Behind the saline bath of a moth-carrying robot stands a flat aluminium column. Its front needs a thin, replaceable facing that takes the scratches from forceps and pins and is earthed through the column.

Take the column's one fixing hole, 2.4 mm for M2, as datum. The column face is 27 mm wide, centred on the hole. It is flat from 33 mm below the hole upward, and the column's foot ends 36 mm below. The facing should cover at least 24 mm of the width, from 33 mm to 2 mm below the hole. The screw head is 4 mm across. The ends of the tray's walls stand 1.5 mm in front of the column face, just beyond its edges.

It carries only its own weight. We need three a year.

Nothing loads this piece, so thickness only has to keep it flat in handling: 0.5 mm of 5052 aluminium, the same metal as the column, so that the two form no galvanic pair where they are damp. The steel screw does form one with both, so saline has to be wiped off round its head. It stays 1 mm behind the tray's wall ends.

The plate is 26 mm wide, half a millimetre inside the column's edge on each side, and 40 mm high. It ends 1 mm above the column's foot. The upper corners are cut off by 6 mm.

A single 2.4 mm hole, 5 mm below the top edge, holds and earths it. One screw makes it quick to change, but the plate can turn if it is knocked.

The rest of the plate is whole, and the screw's hole is cut on the laser with the outline. Perforated with 1.2 mm holes at 2.2 mm pitch, the plate wouldn't take every scratch: the holes would open 27% of the pattern, and a 0.4 mm insect pin or a fine forceps tip would go through them and mark the column.

The part in build123d (millimetres):

```python
"""Screen, lying on its back: x is across and y is up, though the names below call it z. The fixing hole, the brief's datum, is at x = 0, y = 46; the face against the column is at z = 0."""

from build123d import *

M2_CLEAR = 2.4
SCREEN_THICK, SCREEN_Z, SCREEN_WIDE, SCREEN_CORNER = 0.5, (11, 51), 26, 6
SCREEN_SCREW_Z = 46


def outline(points, radius=0, both_sides=False):
    """A polygon with rounded corners; with both_sides, the points are its right half."""
    points = [*points, *((-x, y) for x, y in reversed(points))] if both_sides else list(points)
    turning = sum(a[0] * b[1] - a[1] * b[0] for a, b in zip(points, points[1:] + points[:1]))
    with BuildSketch() as shape:
        Polygon(*(points if turning > 0 else points[::-1]), align=None)
        if radius:
            fillet(shape.vertices(), radius)
    return shape.sketch


low, high = SCREEN_Z
with BuildPart() as screen:
    with BuildSketch():
        add(outline([(SCREEN_WIDE / 2, low), (SCREEN_WIDE / 2, high - SCREEN_CORNER), (SCREEN_WIDE / 2 - SCREEN_CORNER, high)], 1, True))
        with Locations((0, SCREEN_SCREW_Z)):
            Circle(M2_CLEAR / 2, mode=Mode.SUBTRACT)
    extrude(amount=SCREEN_THICK)

result = screen.part
```
